- A speed knob for a rack fan panel, turned by finger and thumb through 300°; 3,000 a year.
- Datum: front surface of the panel, on the shaft's axis; z forwards.
- Shaft: 6 mm, ending at z = 1.5. A flat 1.5 mm from the axis runs back 7 mm from the end. The fixed bush behind ends at z = -8.5.
- Panel: 2.3 mm thick with a 14.5 mm hole. It is lowered over the knob after the knob is fixed, and comes off again for service with the knob in place.
- The knob may reach z = 12.5 at most.
- The pointer must lie opposite the shaft's flat, to read against marks on the panel.
- A push of 50 N must go into the shaft's end. The fixing must not show.

The panel passes over the knob, so the knob must be slimmer than the 14.5 mm hole all the way down. A plain cylinder 13 mm across does this, with 0.75 mm a side. It is 17.5 mm long and stands 10 mm in front of the panel, enough for two fingertips.

It is turned from 6061-T6 bar and anodised black, with a 0.6 mm chamfer on the rim. The bore is 6.1 mm wide and 9 mm deep. Its floor rests on the shaft's end, so a push goes straight into the shaft, and the knob's rear stays 1 mm clear of the bush.

An M3 set screw bears on the flat, 3.8 mm from the rear end, where the panel hides it. From the flat to the knob's surface is 5 mm, so a 4 mm screw sits 1 mm below the surface and cannot catch the panel. The pointer is a milled mark 1 mm wide and 0.3 mm deep, opposite the screw.

The model, in FreeCAD:

```python
"""Knob. Here z = 0 is its rear end, 7.5 mm behind the panel's front surface; z runs forwards."""

import FreeCAD as App
import Part
from FreeCAD import Vector

FACE_T = 2.3
M3 = 3
TRAY_H = 34.8
KNOB_D = 13
KNOB_PROUD = 10
RIM = 0.6  # chamfer on the front edge
MARK_W, MARK_DEEP, MARK_R = 1, 0.3, (3.5, 5.2)
KNOB_BORE = 6.1
KNOB_GRIP = 9
SET_SCREW_Z = 3.8
STANDOFF_L = 12
BOARD_T = 1.6
POT_TOP = 25
FRONT_Z = TRAY_H + FACE_T
BOARD_TOP = STANDOFF_L + BOARD_T
KNOB_Z = BOARD_TOP + POT_TOP - KNOB_GRIP
KNOB_L = FRONT_Z + KNOB_PROUD - KNOB_Z

set_screw = Part.makeCylinder(M3 / 2, KNOB_D, Vector(0, 0, SET_SCREW_Z), Vector(0, -1, 0))

knob = Part.makeCylinder(KNOB_D / 2, KNOB_L)
front_edges = [e for e in knob.Edges if e.BoundBox.ZMin > KNOB_L - 0.01]
knob = knob.makeChamfer(RIM, front_edges)
knob = knob.cut(Part.makeCylinder(KNOB_BORE / 2, KNOB_GRIP))
knob = knob.cut(set_screw)

# index mark
r = MARK_W / 2
y0, y1 = MARK_R
z = KNOB_L - MARK_DEEP
outline = Part.Wire([
    Part.LineSegment(Vector(r, y0, z), Vector(r, y1, z)).toShape(),
    Part.Arc(Vector(r, y1, z), Vector(0, y1 + r, z), Vector(-r, y1, z)).toShape(),
    Part.LineSegment(Vector(-r, y1, z), Vector(-r, y0, z)).toShape(),
    Part.Arc(Vector(-r, y0, z), Vector(0, y0 - r, z), Vector(r, y0, z)).toShape(),
])
mark = Part.Face(outline).extrude(Vector(0, 0, 2 * MARK_DEEP))
knob = knob.cut(mark)

result = knob
Part.show(result)
```
